A motor control board has to sit above two gearmotors in a closed robot housing. Design the carrier between them. All positions are from its centre, x along the robot, y across.

- Supports: two brackets with level tops and M3 threads at x ±24, y ±70.5 mm.
- Board: 70 × 136 mm, held 8 mm above the bracket tops by M3 standoffs at x ±30, y ±63 and x ±30, y ±25 mm. The standoffs are of the clinch type, 8 mm long with the sheet included, sit flush with the carrier's underside and need 4.2 mm holes.
- The motors' lead outlets end 3.5 mm below the bracket tops. Their leads rise past the carrier at x ±41.5 mm, so stay within x ±37.5 mm.
- The housing is 222 mm wide inside.
- It carries only the board and its plugs, but shakes with the robot.
- Quantity: 60 a year.

With level supports and a flat board, a flat plate is enough. I cut it by laser from 1.5 mm 5052 sheet and tumble it to take off the burrs. No bend is needed, and nothing has to reach down toward the lead outlets.

The plate is 72 mm wide, which leaves 1.5 mm to the limit on each side, where the motor leads come up. At 162 mm long it runs 10.5 mm past the bracket screws. The corners are rounded to 4 mm, so they don't cut a lead.

Four 3.4 mm holes take the M3 screws into the brackets. Eight 4.2 mm holes take the standoffs, with 3.9 mm of sheet left to the long edges. The four at y ±25 mm hold up the middle of the board, where plugs are pushed in and where it would otherwise span 126 mm.

CAD program (CadQuery, mm):

```python
"""Drive deck."""

import cadquery as cq

CLEAR = {2.5: 2.9, 3: 3.4, 4: 4.5, 5: 5.5}
SHEET = 1.5
STANDOFF_D = 4.2
MOTOR_FACE = 66.5
BRACKET_T = 8
DECK_SCREW_X = 24
DECK_SCREW_Y = MOTOR_FACE + BRACKET_T / 2
DRIVE_DECK, DECK_CORNER = (72, 162), 4
MOTOR_BOARD_HOLES = [(x, y) for x in (-30, 30) for y in (-63, 63)] + [(-30, -25), (30, 25), (-30, 25), (30, -25)]


def corners(x, y):
    return [(i * x, j * y) for i in (-1, 1) for j in (-1, 1)]


def deck(size, middle, screws, posts):
    return (
        cq.Workplane("XY")
        .center(0, middle)
        .rect(*size)
        .extrude(SHEET)
        .edges("|Z")
        .fillet(DECK_CORNER)
        .faces(">Z")
        .workplane(origin=(0, 0, SHEET))
        .pushPoints(screws)
        .hole(CLEAR[3])
        .faces(">Z")
        .workplane(origin=(0, 0, SHEET))
        .pushPoints(posts)
        .hole(STANDOFF_D)
    )


DRIVE_DECK_PLAN = (DRIVE_DECK, 0, corners(DECK_SCREW_X, DECK_SCREW_Y), MOTOR_BOARD_HOLES)

result = deck(*DRIVE_DECK_PLAN)
```
